- Two of these studs join the link of a drone's rope release, one to the sliding pin and one to the servo's crank. That makes 400 a year.
- Each passes through a 3 mm thick eye and then a 2 mm thick stainless link, both with 3.0 mm holes.
- The link must turn freely, with about 0.2 mm of play on each side.
- Datum: the eye's outer face. Behind it there is 3.8 mm of room before the servo. At the crank, the hub's side stands there too, 2.5 mm from the stud's axis.
- A DIN 6799 clip for a 2.3 mm groove, 0.6 mm thick, goes on at the link's side.
- Load: 60 N across the stud, 150 N when the rope snags, or 210 N when it snags and the release's bushes are dirty.
- The joint turns through less than half a turn and back per flight, without grease, in dust and dew.

The stud rubs dry on a stainless link, so I make it of brass, which does not seize on steel. C360 turns well, and the whole stud comes off the bar in one set-up.

The shank is 2.94 mm for the 3.0 mm holes. From the head to the groove it is 5.4 mm long: 3 mm of eye, 2 mm of link and twice 0.2 mm of play. The groove is 2.3 mm across and 0.65 mm wide for the 0.6 mm clip. Another 1.2 mm of shank behind it backs the clip, and a 0.3 mm bevel helps assembly.

The head is 4.5 × 1.2 mm, which leaves 2.6 mm to the servo and 0.25 mm to the crank's hub.

The eye and link pull about 2.7 mm apart. At 210 N that bends the shank with 567 N mm: over 2.5 mm³ it is 227 MPa, which half-hard brass bears, as it yields near 310 MPa.

CAD program (build123d, mm):

```python
"""Link stud."""

from build123d import *

PIN_FLAT_T = 3
LINK_T = 2
LINK_PLAY = 0.2
STUD_D, STUD_HEAD_D, STUD_HEAD_T, STUD_END, STUD_BEVEL = 2.94, 4.5, 1.2, 1.2, 0.3
STUD_GROOVE_D = 2.3
STUD_GROOVE_W = 0.65
STUD_GRIP = PIN_FLAT_T + LINK_T + 2 * LINK_PLAY
UP = (Align.CENTER, Align.CENTER, Align.MIN)
DOWN = (Align.CENTER, Align.CENTER, Align.MAX)

with BuildPart() as stud:
    Cylinder(STUD_D / 2, STUD_GRIP + STUD_GROOVE_W + STUD_END, align=UP)
    chamfer(stud.edges().sort_by(Axis.Z)[-1], STUD_BEVEL)
    Cylinder(STUD_HEAD_D / 2, STUD_HEAD_T, align=DOWN)
    with BuildSketch(Plane.XY.offset(STUD_GRIP)):
        Circle(STUD_D)
        Circle(STUD_GROOVE_D / 2, mode=Mode.SUBTRACT)
    extrude(amount=STUD_GROOVE_W, mode=Mode.SUBTRACT)

result = stud.part
```
